- Two of these hold a robot's side walls upright and parallel, 252 mm apart. One design has to serve both stations. 600 a year.
- Heights are from the floor, widths from the hull's middle.
- Front station: M5 threads in each wall at 14 and 70 mm up. A folded arm comes down to 39 mm over the middle ±50 mm.
- Rear station: M5 threads at 24 and 80 mm up. A box with its screws reaches 57 mm up and ±56 mm across. The folded arm comes down to 96 mm over the middle ±50 mm. A battery ends 10.5 mm ahead of the threads.
- Load: a drop on one track bends each member with 55 N m in the plane across the hull.
- Screws are driven from inside the bay.
- Rain gets in.

At the front the notch has to clear the arm above, at the rear the box below. One notched channel answers both if it is turned over between the stations.

It is laser-cut from 4 mm 5052-H32 sheet, and its two 30 mm flanges are bent on the brake. This alloy bends at a 4 mm inside radius without cracking. The flanges lie flat on the walls and take two screws each, 56 mm apart. They end 10 mm ahead of the screws, just short of the battery.

The part is 76 mm high at the walls. The notch leaves a beam 28 mm high across the middle and slopes out to full height near the flanges. At the front the beam's top is at 32 mm, 7 mm under the arm. At the rear its lower edge is at 62 mm, 5 mm over the box, and its top at 90 mm, 6 mm under the arm.

In that beam, 55 N m gives 55,000 / (4 × 28² / 6) = 105 MPa, against a yield of at least 160.

CAD program (FreeCAD, mm):

```python
"""Cross member."""

import FreeCAD as App
import Part
from FreeCAD import Vector

PX = Vector(1, 0, 0)


def grid(xs, ys, zs):
    return [(x, y, z) for x in xs for y in ys for z in zs]


def both(v):
    return (-v, v)


WALL_Y = 132
WALL_T = 6
CROSS_T, CROSS_H, CROSS_BEAM, CROSS_NOTCH, CROSS_FLANGE = 4, 76, 28, 58, 30
CROSS_SCREWS = grid([20], both(28), [0])  # ahead of the web's back; from its middle
CLEAR = {2: 2.4, 3: 3.4, 4: 4.5, 5: 5.5, 6: 6.6, 8: 9}


def drill(shape, points, out, d, depth):
    """Holes into the face that looks toward out."""
    return shape.cut([Part.makeCylinder(d / 2, depth, Vector(*p), -out) for p in points])


BAY_Y = WALL_Y - WALL_T


def rounded_block(half_width, height, z, radius):
    """Block standing on z, with its two lower edges along Y rounded."""
    block = Part.makeBox(2 * half_width, height, CROSS_FLANGE, Vector(-half_width, -height / 2, z))
    edges = [e for e in block.Edges
             if abs(e.CenterOfMass.z - z) < 1e-6 and abs(abs(e.CenterOfMass.x) - half_width) < 1e-6]
    return block.makeFillet(radius, edges)


def cross_channel(height, screws):
    """Sheet with a flange for each side wall; X lies across the hull."""
    t = CROSS_T
    channel = rounded_block(BAY_Y, height, 0, 2 * t).cut(rounded_block(BAY_Y - t, height, t, t))
    return drill(channel, [(BAY_Y, up, ahead) for ahead, up, _ in screws], PX, CLEAR[5], 2 * BAY_Y)


def make_cross_member():
    """Keeps the side walls upright. The notch at +Y clears the folded arm, or, turned over, the electronics box.
    Y = 0 is at half height: 42 mm above the floor at the front, 52 mm at the rear."""
    part = cross_channel(CROSS_H, CROSS_SCREWS)
    points = [Vector(x, y, 0) for x, y in cross_notch()]
    notch = Part.Face(Part.makePolygon(points + points[:1])).extrude(Vector(0, 0, CROSS_T))
    return part.cut(notch).removeSplitter()


def cross_notch():
    floor, top = CROSS_BEAM - CROSS_H / 2, CROSS_H / 2
    half = [(CROSS_NOTCH, floor), (CROSS_NOTCH + 4, floor + 4), (BAY_Y - 24, top)]
    return half + [(-x, y) for x, y in half[::-1]]


result = make_cross_member()
Part.show(result)
```
